Design the outer wall of a left forearm prosthesis; 150 a year. x = 0 is its front edge and the elbow lies at negative x; angles run round the forearm's axis, from 0° at the back of the hand to 90° at the thumb.

- Inside: an inner socket, 97 x 87 mm at x -225, closed at -83, carrying electronics up to 15 mm high.
- Wrist ring, 50 mm outside, from 0 to -41, with M3 screws at x -6, at 35°, 155° and 275°.
- Collar, glued over the neck from 0 to -10.5, its bore 55.4 mm in front and 55.8 mm behind; it takes the M3 screws' heads.
- Four 7.9 mm screw shoulders tie both walls at (-133, 134°), (-252, 68°), (-252, 245°), (-153, 256°). The worst takes 620 N sideways.
- Button body 23.8 x 13.8 mm at (-80, 128°); M8 jack at (-80, 345°); 14.9 mm switch at (-92, 295°).
- The bent elbow enters from 132°, where the inner socket opens from x -149 backward. Its point needs room opposite.

Fitters must see the wiring. Expect sweat and rain.

The wiring must stay visible, and the wall widens steadily from wrist to elbow, so it can be drawn over a model and pulled off. That suits clear PETG, thermoformed and then trimmed.

The wall is 2.5 mm. At the worst screw this gives 620 / (7.9 x 2.5) = 31 MPa, against a yield of about 50. The screw holes are 8 mm, close on the shoulders, so that the screws locate the two walls.

The neck closes onto the wrist ring at the front edge and widens over its first 24 mm, to 0.7 mm all round the ring. That leaves a tapered glue gap and lets the model out. The M3 screws pass through 3.4 mm holes.

The elbow opening starts at x -143.5, 5.5 mm ahead of the inner one, with rounded corners so that no crack starts there. A notch on the far side, from x -246, clears the elbow's point. The wall ends at x -272.

Forming thins the sheet unevenly, so the neck of the first shell must be gauged, and so must the wall at the four screw holes. The 31 MPa holds only where 2.5 mm is left; at 1.6 mm the worst hole would yield.

Sweat and rain get in at the open elbow end. When the arm hangs they would stand in the neck, both round the glued ring and inside it, since it is hollow and open behind. Two 4 mm holes at x -27, at 90° and 270°, drain both places. They are drilled through wall and ring once the glue has set, and the ring's designer is asked to add them to the ring. There they lie just behind the glue, which ends at -24. Inside the ring up to 4 mm of water still stands below them, until the forearm is held level with its 270° side down.

CAD program (build123d, mm):

```python
"""Outer shell."""

import math
from bisect import bisect
from functools import cache
from itertools import accumulate
from build123d import *

SOCKET_TURN, OPENING_TURN = 155, 132  # where the rows' +z and the opening face
WALL = 2.5
ELBOW = -272  # the elbow end and its trim line
SHELL = [(-305, -60, 57.7, -57.5, 58.4, (2, 2.15)), (-225, -57.5, 54.8, -55, 55, (2, 2.15)), (-188, -55.7, 52, -53.7, 52.5, (2, 2.2)), (-155, -52, 49.6, -52.2, 49.5, (2, 2.3)),
         (-125, -46.8, 47.6, -50, 46, (2, 2.4)), (-92, -40.2, 44.2, -44.5, 41, (2, 2.3)), (-67, -34.5, 38.3, -37.5, 36, (2, 2.1)),
         (-42, -29.8, 31, -30.5, 30.3, 2), (-24, -28.2, 28.2, -28.2, 28.2, 2), (32, -26.9, 26.9, -26.9, 26.9, 2)]  # cut off at the elbow and at 0; the neck hugs the wrist ring, with 1.5 degrees of draft
SHELL_OPENING = [(-290, -50), (-250, -47, 60), (-175, -35, 80), (-143.5, -30, 22), (-143.5, 22, 26), (-190, 30, 80), (-250, 43, 60), (-290, 48)]
SHELL_NOTCH = [(-290, -52), (-246, -34, 25), (-246, 34, 25), (-290, 52)]  # room for the point of the elbow
SHELL_SCREWS = [(-133, 134), (-252, 68), (-252, 245), (-153, 256)]  # x, angle
SHOULDER_HOLE = 8
BUTTON_AT = (-80, 128)
BUTTON_CUTOUT = (24, 14)
JACK_AT, JACK_D = (-80, 345), 8  # charging jack
SWITCH_AT = (-92, 295)
SWITCH_D = 15
RING_D = 50
COLLAR_SCREW_X = -6
COLLAR_SCREWS = (155, 275, 35)
DRAIN_D, DRAIN_X, DRAINS = 4, -27, (90, 270)  # drilled on through the wrist ring, once it is glued in


def polar(radius, angle):
    return Vector(radius * math.cos(math.radians(angle)), radius * math.sin(math.radians(angle)))


def outline(corners, plane=Plane.XY):
    """A face through corners (u, v) or (u, v, radius)."""
    points, runs = [Vector(*c[:2]) for c in corners], []
    for k, (corner, p) in enumerate(zip(corners, points)):
        a, b = (points[k - 1] - p).normalized(), (points[(k + 1) % len(points)] - p).normalized()
        if len(corner) < 3:
            runs.append([p])
            continue
        half = math.radians(a.get_angle(b)) / 2
        back = corner[2] / math.tan(half)
        runs.append([p + a * back, p + (a + b).normalized() * (corner[2] / math.sin(half) - corner[2]), p + b * back])
    edges = []
    for run, following in zip(runs, runs[1:] + runs[:1]):
        if len(run) == 3:
            edges.append(Edge.make_three_point_arc(*run))
        if (run[-1] - following[0]).length > 1e-6:
            edges.append(Edge.make_line(run[-1], following[0]))
    face = Face(Wire(edges))
    return plane * (face if face.normal_at().Z > 0 else -face)


def block(x, y, z):
    """A box between pairs of coordinates."""
    return Solid.make_box(x[1] - x[0], y[1] - y[0], z[1] - z[0], Plane((x[0], y[0], z[0])))


def section(x, y0, y1, z0, z1, upper, lower, lean):
    """The closed outline across x. Fullness 2 is an ellipse, 6 nearly square; lean slants the -y side."""
    fine = []
    for k in range(721):
        c, s = math.cos(k * math.pi / 360), math.sin(k * math.pi / 360)
        u, v = (math.copysign(abs(t) ** (2 / (upper if s > 0 else lower)), t) if abs(t) > 1e-9 else 0 for t in (c, s))
        fine.append((x, (y0 + y1 + (y1 - y0) * u) / 2 + lean * v * (1 - u) / 2, (z0 + z1 + (z1 - z0) * v) / 2))
    run = [0, *accumulate(math.dist(a, b) for a, b in zip(fine, fine[1:]))]
    spots = [(bisect(run, s := run[-1] * k / 28) - 1, s) for k in range(28)]
    points = [[a + (b - a) * (s - run[i]) / (run[i + 1] - run[i]) for a, b in zip(fine[i], fine[i + 1])] for i, s in spots]
    return Wire([Edge.make_spline([Vector(p) for p in points], periodic=True, parameters=list(range(29)))])


def even(rows, count):
    """Rows at even steps, on curves that pass through the given ones and never overshoot them."""
    flat = [(*r[:5], *(r[5] if isinstance(r[5], tuple) else (r[5], r[5])), r[6] if len(r) > 6 else 0) for r in rows]
    steps = [math.hypot(b[0] - a[0], sum(abs(v - u) for u, v in zip(a[1:5], b[1:5])) / 4) for a, b in zip(flat, flat[1:])]
    rates = [[(v - u) / h for u, v in zip(a, b)] for a, b, h in zip(flat, flat[1:], steps)]
    slopes = [rates[0], *([2 * p * q / (p + q) if p * q > 0 else 0 for p, q in zip(a, b)] for a, b in zip(rates, rates[1:])), rates[-1]]
    out = []
    for i in range(count):
        s, k = i * sum(steps) / (count - 1), 0
        while k < len(steps) - 1 and s > steps[k]:
            s, k = s - steps[k], k + 1
        t, h = s / steps[k], steps[k]
        out.append([(1 + 2 * t) * (1 - t) ** 2 * a + t * (1 - t) ** 2 * h * p + t * t * (3 - 2 * t) * b + t * t * (t - 1) * h * q
                    for a, b, p, q in zip(flat[k], flat[k + 1], slopes[k], slopes[k + 1])])
    return out


def skin(rows, under=0.0, count=18, past=(0, 0)):
    """The smooth solid through rows, or the one that lies so far under its surface. past: its first and last section move out by so much."""
    rows, laid = even(rows, count), []
    for k, row in enumerate(rows):
        a, b = rows[max(k - 1, 0)], rows[min(k + 1, count - 1)]
        slants = [math.atan2((b[i] - a[i]) * way, b[0] - a[0]) for i, way in zip(range(1, 5), (-1, 1, -1, 1))]
        shift = under * sum(map(math.sin, slants)) / 4
        out = -past[0] if k == 0 else past[1] if k == count - 1 else None
        shift = out if out else shift
        sides = [row[i] - way * (under - shift * math.sin(slant)) / math.cos(slant) for i, way, slant in zip(range(1, 5), (-1, 1, -1, 1), slants)]
        laid.append(section(row[0] + shift, *sides, *row[5:]))
    return Solid.make_loft(laid)


def round_arm(angle):
    """A frame on the forearm's axis whose +z points to that angle."""
    return Rot(angle - 90, 0, 0)


def seat(solid, x, angle):
    """The plane that touches a socket wall at that place: z out of it, x toward the hand."""
    way = polar(1, angle)
    point, normal = solid.find_intersection_points(Axis((x, 0, 0), (0, way.X, way.Y)))[-1]
    normal = normal if normal.Y * way.X + normal.Z * way.Y > 0 else -normal
    return Plane(point, Vector(1, 0, 0) - normal * normal.X, normal)


@cache
def shell_form(under=0.0, past=(0, 0)):
    return round_arm(SOCKET_TURN) * (skin(SHELL, under, 52) & block((ELBOW - past[0], past[1]), (-70, 70), (-70, 70))).solid()


def trims(opening, notch):
    """What is cut from a socket wall: the opening in front, the notch behind."""
    return [round_arm(OPENING_TURN) * Solid.extrude(outline(corners), (0, 0, way)) for corners, way in ((opening, 70), (notch, -70))]


@cache
def on_shell(x, angle):
    return seat(shell_form(), x, angle)


def radial(x, angle, radius):
    """A frame on a radius of the wrist, z outward."""
    return round_arm(angle) * Pos(x, 0, radius)


def button_cutout():
    with BuildSketch(on_shell(*BUTTON_AT).offset(2)) as cutout:
        RectangleRounded(*BUTTON_CUTOUT, 6.5)
    return cutout.sketch.face()


with BuildPart() as shell:
    add(shell_form())
    add(shell_form(WALL, (2, 2)), mode=Mode.SUBTRACT)
    add(trims(SHELL_OPENING, SHELL_NOTCH), mode=Mode.SUBTRACT)
    extrude(button_cutout(), -9, mode=Mode.SUBTRACT)
    with Locations([on_shell(*place) for place in SHELL_SCREWS]):
        Hole(SHOULDER_HOLE / 2, 5)
    with Locations([radial(COLLAR_SCREW_X, a, RING_D / 2) for a in COLLAR_SCREWS]):
        Hole(3.4 / 2, 5)
    with Locations([radial(DRAIN_X, a, RING_D / 2) for a in DRAINS]):
        Hole(DRAIN_D / 2, 5)
    with Locations(on_shell(*JACK_AT)):
        Hole(JACK_D / 2 + 0.1, 5)
    with Locations(on_shell(*SWITCH_AT)):
        Hole(SWITCH_D / 2, 5)

result = shell.part
```
